Students plug 6 V power into a solderless circuit board and must not be able to connect it reversed. Each of the two power plugs needs a grip that prevents this; 20 a year.
Datum: the plug's centre at the board's top surface; z up, mm.
1. The plug is a 2 x 2 pin block, 4.98 square and 2.5 high. Its pins reach 6 below the surface.
2. The board's contacts begin 2.5 below the surface.
3. The board's edge is at x = -3.68. A keyway, 3.4 wide and 0.8 deep, is cut in it at y = 0 over the board's full 8.5 thickness. The board's long top edges are rounded, radius 0.6. Here the plug's plus pins are the inner two, side by side along y; the contact pair along the opposite edge has its plus outside, and no keyway. At the board's +y end, a plug in the last holes has its centre 3.15 from the end.
4. Wires up to 1.5 diameter are soldered on top and leave upward. Joints and glue reach z = 8.
5. The plug is pulled by hand, often, and the pull must not come on the wires.

The key works by length: wherever the plug does not belong, something must touch the board before the pins touch a contact.

A tongue on one side reaches 5 mm below the surface. In the right place it slides into the keyway, with 0.15 mm to the keyway's floor and to each side. Turned round in that place it lands on the top and holds the plug 5 mm up. The pins then enter by only 6 - 5 = 1 mm, and the contacts start at 2.5 mm. Over an edge without a keyway it overlaps the top by only 3.68 - 3.03 = 0.65 mm, of which the edge's rounding leaves 0.65 - 0.6 = 0.05 mm flat. With a quarter turn in the last holes it overlaps the board's end by only 3.15 - 3.03 = 0.12 mm. From a bare board the tongue can slip off both: a plug turned round at the opposite edge then feeds 6 V in reversed, and a quarter turn shorts the battery. So the board's designer is asked for a strip 2 mm wide and as thick as the board, glued along both long edges and the +y end, flush with the top and open only at the keyways, 3.4 mm wide. The tongue reaches out to 4.53 mm from the plug's centre, so it lands on the strip by 4.53 - 3.68 = 0.85 mm at a long edge and by 4.53 - 3.15 = 1.38 mm at the end, and holds the plug 5 mm up there too. No plug may be used before the strip is on, and the plugs then need a test at every edge.

The shell is a 7.38 mm square tube, 8 mm tall, with walls of 1 mm round the block and 1.15 mm above it, which gives fingers something to hold. Its lower room takes the pin block. The upper room has rounded corners, and the block stops against them. Hot glue poured round the joints then ties wires, block and shell together, so a pull on the shell spares the solder.

Twenty a year in PA12 are printed from nylon powder, top face down. The tongue's tip is chamfered to find the keyway.

The part in CadQuery (millimetres):

```python
"""Plug shell. The grip and key of a power plug. Its tongue enters a keyway only when the plug stands in its place, the right way round;
elsewhere it must land on the board's top, or on a strip glued flush along the board's edge, to hold the pins clear of the contacts."""

import cadquery as cq

PLAY = 0.3  # at printed faces
PITCH = 2.54
BREAD_W = 54.3
RAIL_XS = (22.2, 22.2 + PITCH)
HEADER_H = 2.5
BEAD_H = 5.5
BEAD_CORNER = 1.2
RAIL_X = sum(RAIL_XS) / 2
KEYWAY_W, KEYWAY_DEPTH = 3.4, 0.8  # cut in the board's edge at -x, one beside each power plug
SHELL_WALL, SHELL_GAP, TONGUE_T, TONGUE_L = 1, 0.15, 1.5, 5
UP = (True, True, False)

outside, height = 2 * (PITCH + SHELL_GAP + SHELL_WALL), HEADER_H + BEAD_H
face = RAIL_X - BREAD_W / 2 + KEYWAY_DEPTH - SHELL_GAP

tongue = (
    cq.Workplane("XY")
    .box(TONGUE_T, KEYWAY_W - PLAY, TONGUE_L + height, centered=UP)
    .translate((face - TONGUE_T / 2, 0, -TONGUE_L))
    .faces("<Z")
    .edges("|X")
    .chamfer(0.5)
)
shell = (
    cq.Workplane("XY")
    .box(outside, outside, height, centered=UP)
    .edges("|Z")
    .fillet(SHELL_WALL)
    .union(tongue)
)

# The pin strip stops on the corners of the room for the glue
pin_strip = cq.Workplane("XY").box(outside - 2 * SHELL_WALL, outside - 2 * SHELL_WALL, HEADER_H, centered=UP)
glue = cq.Workplane("XY").box(2 * PITCH, 2 * PITCH, height, centered=UP).edges("|Z").fillet(BEAD_CORNER)

result = shell.cut(pin_strip).cut(glue)
```
